Design the piece that closes the front of a sewer robot's hull and receives its removable camera; the hull must keep its 1.1 bar of gas with the camera off. Measured forward from the hull's front face on the camera axis, the hull offers a 62 mm bore, 17.5 mm deep, with an O-ring round it, and M5 threads at (±30, 30) and (±34, -23) mm; the face is free to 44 mm each side, 39 below and 46 above. The camera has a 58.94 mm pilot reaching back to -11.5, a 68 mm flange that seats at +20 on a 1.5 mm O-ring, and a 78 mm locking ring, M70 × 1.5, from +12; a 19 mm sealed socket, put in from the hull's side up to an oblong flange 26 mm wide, 21 high and 1.5 thick, faces it 17 mm below the axis, a 3 mm pin at 20 mm radius, 30° above the horizontal on the left as seen from ahead, takes its torque, and air escapes along the pilot until 0.35 mm from home (200 a year).

With the camera off, this piece is the hull's wall, so I make it a closed cup. It is turned from 6061 and milled to outline.

The cup's floor is 5 mm thick, from -12 to -17, and holds socket and pin. Gas pushes on it with 0.11 × π/4 × 59² = 300 N. A 59 mm bore guides the pilot.

The last 0.35 mm of stroke sweeps about 1 cm³ of trapped air. A groove 64 mm across and 12 mm long round the pilot adds nearly 6 cm³, which keeps the rise under 0.2 bar. It leaves 1.9 mm of wall under the thread's relief.

The O-ring's groove is cut in the cup's end face at +20, with the M70 thread just outside it. The mounting flange is 8 mm thick. Its M5 screws are countersunk, because the locking ring passes over them with 4 mm of gap, too little for a 5 mm cap head.

The part in build123d (millimetres):

```python
"""Front plate."""

import functools
import math
from build123d import *

CLEARANCE = {1.6: 1.8, 2: 2.4, 2.5: 2.9, 3: 3.4, 4: 4.5, 5: 5.5}  # ISO 273 medium
SINK = 2.24  # ISO 10642 head, in thread diameters
LEAD = 0.4  # lead-in of bores and spigots
SLIP = 0.06  # play of a pilot, taken off the shaft
PRESS = 0.02
GROOVE = {2: (2.7, 1.55), 1.5: (2, 1.15)}  # O-ring cord: width and depth of its groove
SEAL_LAND = {2: 2.9, 1.5: 2}  # from the wall of an opening to the middle of its O-ring
LARGE_D = 135
AXLE_Z = LARGE_D / 2
AXLE_PITCH = 100
AXLES = (AXLE_PITCH, 0, -AXLE_PITCH)
MODULE = 1.25
PINION_TEETH, AXLE_TEETH, IDLER_TEETH = 19, 32, 50
IDLER_Y = AXLE_PITCH / 2
IDLER_Z = AXLE_Z + math.sqrt((MODULE * (AXLE_TEETH + IDLER_TEETH) / 2) ** 2 - IDLER_Y**2)
MOTOR_Z = AXLE_Z + MODULE * (AXLE_TEETH + PINION_TEETH) / 2
BAY_L = 236
BAY_R = 7
LOWER_BAY_W = 55
MOTOR_BAY_W = 63
PORT_D = 62
PORT_Z = 76
POCKET_GAP, POCKET_BLEND = 2.5, 12  # pitch circle to the wall of the gear pocket; radius between two lobes
END_SCREWS = [(side * x, y) for x, y in ((30, 30), (34, -23)) for side in (1, -1)]  # round the end bores
PLATE_W, PLATE_Z0, PLATE_Z1, PLATE_CORNER = 84, 37 - PORT_Z, 119 - PORT_Z, 7
PLATE_T = 8
SOCKET_SEAL = 49.5
LAMP_X = 31
BOOT_Z = -11.5
CHANNEL = [(LAMP_X, 0, 6, 0), (-LAMP_X, 0, 6, 0), (0, BOOT_Z, 6, 0)]  # wire room of the lamps, not in this part
FRONT_BLANK_D, MOUNT_BORE, MOUNT_L, MOUNT_THREAD = 114, 59, 20, (70, 1.5)
MOUNT_PIN, MOUNT_PIN_R, MOUNT_PIN_ANGLE, MOUNT_PIN_DEEP = (3, 6), 20, 150, 3
CUP_FLOOR, CUP_END, AIR_ROOM_D, AIR_ROOM_Z = -12, -17, 64, (3, 15)
BASE_Z1 = 46
CONTACT_Y = -17
CONTACT_SINK = 1.5
CAMERA_SOCKET = (19, 18)
SOCKET_TAB = (26, 21)
FINE_MODULE = 0.5
FINE_PINION = 17
TILT_TEETH = 70
TILT_IDLER_TEETH = 31
TILT_WHEEL_TEETH = 45
FORK_Z0 = BASE_Z1 + 1
TILT_Z = FORK_Z0 + 52.5
FORK_ROOM = (50, 18)
FORK_ROOM_R = 3
TILT_IDLER_Z = TILT_Z - FINE_MODULE * (TILT_TEETH + TILT_IDLER_TEETH) / 2
TILT_MOTOR_Z = TILT_IDLER_Z - FINE_MODULE * (FINE_PINION + TILT_WHEEL_TEETH) / 2
ARM_POCKET = [(0, TILT_Z, 18.5, 0), (0, TILT_MOTOR_Z + 3, 10, 0)]
FLIP = Rot(180, 0, 0)
DOWN = (Align.CENTER, Align.CENTER, Align.MAX)


def at(base, points, z=0):
    return [base * Pos(x, y, z) for x, y in points]


def drilled(d, deep):
    """A plain hole down from each current location."""
    Cylinder(d / 2, deep, align=DOWN, mode=Mode.SUBTRACT)


def countersunk(m, deep):
    drilled(CLEARANCE[m], deep)
    Cone(m / 2, SINK * m / 2, (SINK - 1) * m / 2, align=DOWN, mode=Mode.SUBTRACT)


def half_section(*corners):
    """The section of a round piece in the XZ plane, from corners (diameter, z); a third number chamfers the corner, or rounds it if negative."""
    with BuildSketch() as section:
        Polygon(*[(c[0] / 2, c[1]) for c in corners], align=None)
        for d, z, edge in (c for c in corners if len(c) == 3):
            corner = section.vertices().sort_by_distance((d / 2, z, 0))[0]
            chamfer(corner, edge) if edge > 0 else fillet(corner, -edge)
    return Plane.XZ * section.sketch


def male_thread(thread, shoulder, end):
    """Corners of a thread that rises from a shoulder, with its relief."""
    d, pitch = thread
    return [(d - 1.5 * pitch, shoulder), (d - 1.5 * pitch, shoulder + 2 * pitch), (d, shoulder + 2 * pitch), (d, end, 0.7 * pitch)]


def rounded(width, length, radius, grow=0):
    with BuildSketch() as outline:
        RectangleRounded(width + 2 * grow, length + 2 * grow, radius + grow)
    return outline.sketch


def oblong(length, width, grow=0):
    with BuildSketch() as outline:
        SlotOverall(length + 2 * grow, width + 2 * grow)
    return outline.sketch


def disc(d, grow=0):
    with BuildSketch() as outline:
        Circle(d / 2 + grow)
    return outline.sketch


def lobed(lobes, grow=0):
    """An outline round circles (x, y, radius, blend), listed anticlockwise: each meets the next in a hollow blend, or along a tangent."""
    links = []
    for (*a, ra, blend), (*b, rb, _) in zip(lobes, lobes[1:] + lobes[:1]):
        a, b = Vector(*a), Vector(*b)
        far, way = (b - a).length, (b - a).normalized()
        out = Vector(way.Y, -way.X)
        if blend:
            along = ((ra + blend) ** 2 - (rb + blend) ** 2 + far**2) / (2 * far)
            centre = a + way * along + out * math.sqrt((ra + blend) ** 2 - along**2)
            leave, reach = (centre - a).normalized(), (centre - b).normalized()
        else:
            leave = reach = way * ((ra - rb) / far) + out * math.sqrt(1 - ((ra - rb) / far) ** 2)
        links.append((a + leave * (ra + grow), b + reach * (rb + grow), Vector(-leave.Y, leave.X), Vector(-reach.Y, reach.X), blend))
    with BuildSketch() as outline:
        with BuildLine():
            for (start, end, leaving, arriving, blend), following in zip(links, links[1:] + links[:1]):
                TangentArc(start, end, tangent=leaving) if blend else Line(start, end)
                TangentArc(end, following[0], tangent=arriving)
        make_face()
    return outline.sketch


def gear_pocket(grow=0):
    front, middle, rear = [(y, AXLE_Z, MODULE * AXLE_TEETH / 2 + POCKET_GAP, POCKET_BLEND) for y in AXLES]
    idlers = [(y, IDLER_Z, MODULE * IDLER_TEETH / 2 + POCKET_GAP, POCKET_BLEND) for y in (IDLER_Y, -IDLER_Y)]
    pinions = [(y, MOTOR_Z, MODULE * PINION_TEETH / 2 + POCKET_GAP, POCKET_BLEND) for y in (AXLE_PITCH, -AXLE_PITCH)]
    over_middle = (*idlers[0][:3], 35)
    return lobed([rear, idlers[1], middle, idlers[0], front, pinions[0], over_middle, idlers[1], pinions[1]], grow)


FACE_SEALS = {
    "side": (gear_pocket, 2),
    "top": (functools.partial(rounded, MOTOR_BAY_W, BAY_L, BAY_R), 2),
    "bottom": (functools.partial(rounded, LOWER_BAY_W, BAY_L, BAY_R), 2),
    "end": (functools.partial(disc, PORT_D), 2),
    "socket": (functools.partial(disc, SOCKET_SEAL - 2 * SEAL_LAND[1.5]), 1.5),
    "mount": (functools.partial(disc, MOUNT_BORE), 1.5),
    "lamp": (functools.partial(lobed, CHANNEL), 1.5),
    "fork": (functools.partial(rounded, *FORK_ROOM, FORK_ROOM_R), 1.5),
    "arm": (functools.partial(lobed, ARM_POCKET), 1.5),
}


def seal_line(name, aside=0):
    opening, cord = FACE_SEALS[name]
    return opening(SEAL_LAND[cord] + aside)


def seal_groove(name, *places):
    """Cuts the groove of a face seal down from each place."""
    wide, deep = GROOVE[FACE_SEALS[name][1]]
    for place in places:
        pocket(seal_line(name, wide / 2).face().cut(seal_line(name, -wide / 2).face()), place, deep)


def pocket(outline, place, deep):
    """Cuts a sketch down from a place."""
    extrude(place * outline, deep, dir=-Plane(place).z_dir, mode=Mode.SUBTRACT)


def plate_outline():
    with BuildSketch() as outline:
        with Locations((0, (PLATE_Z0 + PLATE_Z1) / 2)):
            Rectangle(PLATE_W, PLATE_Z1 - PLATE_Z0)
        chamfer(outline.vertices(), PLATE_CORNER)
    return outline.sketch


def front_plate_section():
    z0, z1 = AIR_ROOM_Z
    return half_section((0, CUP_END), (PORT_D - SLIP, CUP_END, LEAD), (PORT_D - SLIP, 0), (FRONT_BLANK_D, 0), (FRONT_BLANK_D, PLATE_T), *male_thread(MOUNT_THREAD, PLATE_T, MOUNT_L),
                        (MOUNT_BORE, MOUNT_L, LEAD), (MOUNT_BORE, z1), (AIR_ROOM_D, z1), (AIR_ROOM_D, z0), (MOUNT_BORE, z0), (MOUNT_BORE, CUP_FLOOR), (0, CUP_FLOOR))


SOCKET_SEAT = Pos(0, CONTACT_Y, CUP_END) * FLIP
MOUNT_PIN_AXIS = Rot(0, 0, MOUNT_PIN_ANGLE) * Pos(MOUNT_PIN_R, 0)

with BuildPart() as plate:
    revolve(front_plate_section(), Axis.Z)
    extrude(plate_outline(), MOUNT_L, both=True, mode=Mode.INTERSECT)
    with Locations(*at(Location(), END_SCREWS, PLATE_T)):
        countersunk(5, PLATE_T)
    seal_groove("mount", Pos(0, 0, MOUNT_L))
    with Locations(MOUNT_PIN_AXIS * Pos(0, 0, CUP_FLOOR)):
        drilled(MOUNT_PIN[0] - PRESS, MOUNT_PIN_DEEP)
    pocket(oblong(*SOCKET_TAB, 0.1), SOCKET_SEAT, CONTACT_SINK)
    with Locations(SOCKET_SEAT):
        drilled(CAMERA_SOCKET[0], CUP_FLOOR - CUP_END)

result = plate.part
```
